A gear motor opens a robot's cargo door through a toothed belt. It hangs through an opening in the roof plate and needs a mount that also sets the belt's tension.

Origin: the door shaft's axis at the roof's upper face; x runs along the belt to the motor, y toward the robot's middle.

- Motor axis at (112.4, 0), movable 4 mm toward the shaft to slip the belt on and 2 mm away to tighten it.
- Motor face: 16 mm centring boss, 2 mm high, and four M3 threads on a 22 mm circle, at 45° to x. Its body is 28 mm across.
- Roof opening: x 93.9 to 128.9, y −14 to 15, open at y = −14, where the roof ends. M4 threads in the roof at (95.4, 26) and (129.4, 26).
- The motor's pulley turns 3.5 mm above the roof. Its lowest 7.5 mm are a hub, 14 mm across.
- A cover stands at y = −20.
- Belt pull up to 154 N.
- 2,000 a year.

The pulley leaves 3.5 mm above the roof, so the mount is a flat 3 mm plate that slides on it. I laser cut it from mild steel, tumble it, plate it with zinc and ream the boss hole to 16 H7 last: 5 to 8 µm of zinc on its wall would take up 10 to 16 µm of the 18 µm that H7 allows.

The plate is 56 × 48 mm. It bridges the roof's opening and ends at y = −14, clear of the cover. Four 3.4 mm holes take the motor's screws. Their button heads, 5.7 mm across and 1.65 mm high, rise past the pulley's foot and clear its hub by 1.15 mm.

Two slots, 4.5 mm wide with 6 mm between end centres, lie over the roof's threads. They are set 1 mm off, which gives 4 mm of travel inward and 2 mm outward.

Both clamp screws lie 26 mm beside the belt's line, so the pull also twists the plate: 154 × 26 / 34 = 118 N across each screw, and 77 N along. That is 141 N together. With 2,000 N of clamping and a friction of 0.15, each holds about 300 N.

The model, in build123d:

```python
"""Drive plate. Carries the motor and slides on the roof: in to take the belt over the flanges, out to tension it."""

import math
from build123d import *

LEFT, RIGHT = 1, -1
SIDES = (LEFT, RIGHT)
CLEAR = {2: 2.4, 3: 3.4, 4: 4.5, 5: 5.5, 6: 6.6, 8: 9}  # clearance holes, ISO 273 medium
HEIGHT = 1000
DRIVE_T = 3
BELT_CENTRES = 112.4
DRIVE_SCREWS = [(BELT_CENTRES + side * 17, 26) for side in SIDES]  # along and across the belt
BELT_SLACK, BELT_TAKE_UP = 4, 2  # the motor's travel toward the hinge and away from it


def polar(radius, degrees, about=(0, 0)):
    return about[0] + radius * math.cos(math.radians(degrees)), about[1] + radius * math.sin(math.radians(degrees))


def holes(d, points, plane=Plane.XY, depth=2 * HEIGHT):
    """Cuts round holes square to the plane in the part being built."""
    with Locations(*[plane.location * Pos(*point) for point in points]):
        Cylinder(d / 2, depth, mode=Mode.SUBTRACT)


DOOR_MOTOR_BOSS = 16  # centring boss diameter
DOOR_MOTOR_PCD = 22  # circle of the four M3 holes
MOTOR_SCREWS = [polar(DOOR_MOTOR_PCD / 2, angle) for angle in range(45, 360, 90)]


def plan(place, points):
    return [tuple((place * Pos(*point)).position)[:2] for point in points]


with BuildPart() as plate:
    with BuildSketch():
        with Locations((BELT_CENTRES, 10)):
            RectangleRounded(56, 48, 5)
        with Locations(*DRIVE_SCREWS), Locations(((BELT_SLACK - BELT_TAKE_UP) / 2, 0)):
            SlotCenterToCenter(BELT_SLACK + BELT_TAKE_UP, CLEAR[4], mode=Mode.SUBTRACT)
    extrude(amount=DRIVE_T)
    holes(DOOR_MOTOR_BOSS, [(BELT_CENTRES, 0)])  # H7 for the motor's boss
    holes(CLEAR[3], plan(Pos(BELT_CENTRES, 0), MOTOR_SCREWS))

result = plate.part
```
